One pin design has to serve three suspension pivots on a transport robot. At each, an arm rocks up to 3° either way on two bronze bushes with graphite, bore 25 H8, each 30 mm long.

Measure along the axis from the far wall's inner face. The far wall is 6 mm thick at two pivots and 10 mm at the third. The near wall runs from 226 to 232; welding shifts it by up to 2 mm either way. The bushes' outer ends stand 2.2 mm from the walls, and both wall holes are reamed to 25 mm.

A flat keeper, 6 mm thick, lies on the near wall's outer face. Its straight edge passes 7.7 mm from the axis, and it must stop the pin from turning and wandering.

The worst load is 7.5 kN across the pin, in hard braking. Behind the thin far wall there are 10 mm free; behind the thick one none, as a hatch lies flat on it; outside the near wall, 25 mm. The pivots see dust and get no grease. We need 600 a year.

Strength is not the difficulty. Half the load acts about 21 mm from the thicker wall's support: 3.75 kN × 21 mm ÷ 1,534 mm³ = 51 MPa. Wear in small, unlubricated swings matters more.

So the pin is 42CrMo4 bright bar, turned to length, induction hardened, and ground to f7 at about 24.96 mm. It is then oiled.

It is 254 mm long. It reaches 8 mm past the far wall's inner face, which fills most of the thick wall and stands only 2 mm through the thin one. As the welded gap varies, the reach runs from 6 to 10 mm, give or take the keeper's 0.3 mm: the thin wall stays all but filled, and at the thick one the hatch can push the pin flush. At the other end it stands 14 mm outside the near wall.

There a milled slot, 6.6 mm wide and 5 mm deep, takes the keeper with 0.3 mm free on each side. The slot lies outside the bending span, so it costs no strength. Chamfers of 1 mm lead the pin through the bushes.

The model, in CadQuery:

```python
"""Pivot pin. z runs along it from its far end; the brief's datum, the far wall's inner face, lies at z = 8."""

import cadquery as cq

PLATE_T = 6
INNER_X, OUTER_X = 160, 392  # from the robot's middle to the far wall's outer face and the near wall's inner face, at two of the pivots
PIN_D = 25
PIN_FIT = 0.04
PIVOT_GAP = OUTER_X - INNER_X - PLATE_T  # between the walls that carry a pin; it is welded to +-2
KEEPER_DEPTH = 5
KEEPER_SLOT = 6.6

PIN_PAST = 8  # into the far wall
KEEPER_AT = PIN_PAST + PIVOT_GAP + PLATE_T  # the slot's place on the pin
PIN_L = KEEPER_AT + 14

pin = cq.Workplane("XY").circle((PIN_D - PIN_FIT) / 2).extrude(PIN_L).edges("%CIRCLE").chamfer(1)

slot = (
    cq.Workplane("XY")
    .box(2 * PIN_D, PIN_D, KEEPER_SLOT, centered=(True, False, True))
    .translate((0, PIN_D / 2 - KEEPER_DEPTH, KEEPER_AT + PLATE_T / 2))
)

result = pin.cut(slot)
```
